- Carries the friction disc of a holding brake on a motor shaft, and lets the disc slide a little along it.
- Datum: a shoulder on the shaft, 15 mm in diameter with a 0.2 mm chamfer. Behind it the seat is 13.04 mm in diameter and 9 mm long.
- Disc: phenolic laminate, from 5.6 to 9.6 mm behind the shoulder. Its hole is 20.1 mm square, with corners rounded to a 25.4 mm circle; its driving web is 3.4 mm thick, with chamfered edges.
- A fixed plate with a 27 mm hole lies from 3.6 to 5.6 mm.
- A plate that does not turn begins at 9.6 mm.
- Holding torque: 1.6 N m, either way, without slip on the shaft.
- The disc is slid on blind, up to 0.5 mm off centre.
- 3,000 a year; dry and warm.

A 13.00 mm bore on the 13.04 seat holds by its press fit alone. Taking the hub as a 20 mm ring, the fit gives about 186 MPa of pressure and, at a friction of 0.1, some 40 N m against the 1.6 asked. It also stretches the bore to about 460 MPa, which with the pressure on it makes an equivalent stress of some 580 MPa. So the hub is 42CrMo4, bought quenched and tempered with a yield point of at least 750 MPa, turned and then blackened.

The first 5 mm stay round at 25 mm, which passes the fixed plate's hole with 1 mm all round. The last 4 mm are milled to a 20 mm square whose corners keep the 25 mm circle. The disc slides there with about 0.07 mm of play: 0.1 mm as machined, less the 0.03 mm or so by which the press fit swells the square. At least 2 mm of flat is engaged. Because of the play only one end of each flat bears, about 7.25 mm from its middle, with 55 N on each of the four. On strips 0.5 mm wide that is roughly 55 MPa, about a third of what phenolic laminate bears edgewise.

A 0.5 mm chamfer on the square's end works with the disc's own chamfer to draw in a disc that lies off centre. The hub is 9 mm long and ends 0.6 mm before the plate that does not turn.

The model, in FreeCAD:

```python
"""Brake hub."""

import FreeCAD as App
import Part
from FreeCAD import Vector

LEAD_IN = 0.5

FLANGE_T = 7
STATOR_HOUSING_L = 65
BRAKE_S = FLANGE_T + STATOR_HOUSING_L
BRAKE_ROOM_L = 31
YOKE_L = 20
YOKE_S = BRAKE_S + BRAKE_ROOM_L - YOKE_L
AIR_GAP = 0.2
ARMATURE_T = 3.8
DISC_T = 4
ARMATURE_S = YOKE_S - AIR_GAP - ARMATURE_T
DISC_S = ARMATURE_S - DISC_T
HUB_L, HUB_D, HUB_AF, HUB_BORE, HUB_ROOM = 9, 25, 20, 13, 0.6
HUB_S = ARMATURE_S - HUB_ROOM - HUB_L
HUB_SQUARE_AT = DISC_S - HUB_S - HUB_ROOM


def sleeve(bore, outside, length, chamfer):
    tube = Part.makeCylinder(outside / 2, length).cut(Part.makeCylinder(bore / 2, length))
    rims = [e for e in tube.Edges if isinstance(e.Curve, Part.Circle)]
    return tube.makeChamfer(chamfer, rims)


BRAKE_HUB = sleeve(HUB_BORE, HUB_D, HUB_L, 0.5)

hub = Part.makeBox(HUB_AF, HUB_AF, HUB_L, Vector(-HUB_AF / 2, -HUB_AF / 2, 0))
hub = hub.makeChamfer(LEAD_IN, [e for e in hub.Edges if e.CenterOfMass.z > HUB_L - 1e-6])
hub = hub.fuse(Part.makeCylinder(HUB_D, HUB_SQUARE_AT)).removeSplitter()
hub = hub.common(BRAKE_HUB).removeSplitter()

result = hub
Part.show(result)
```
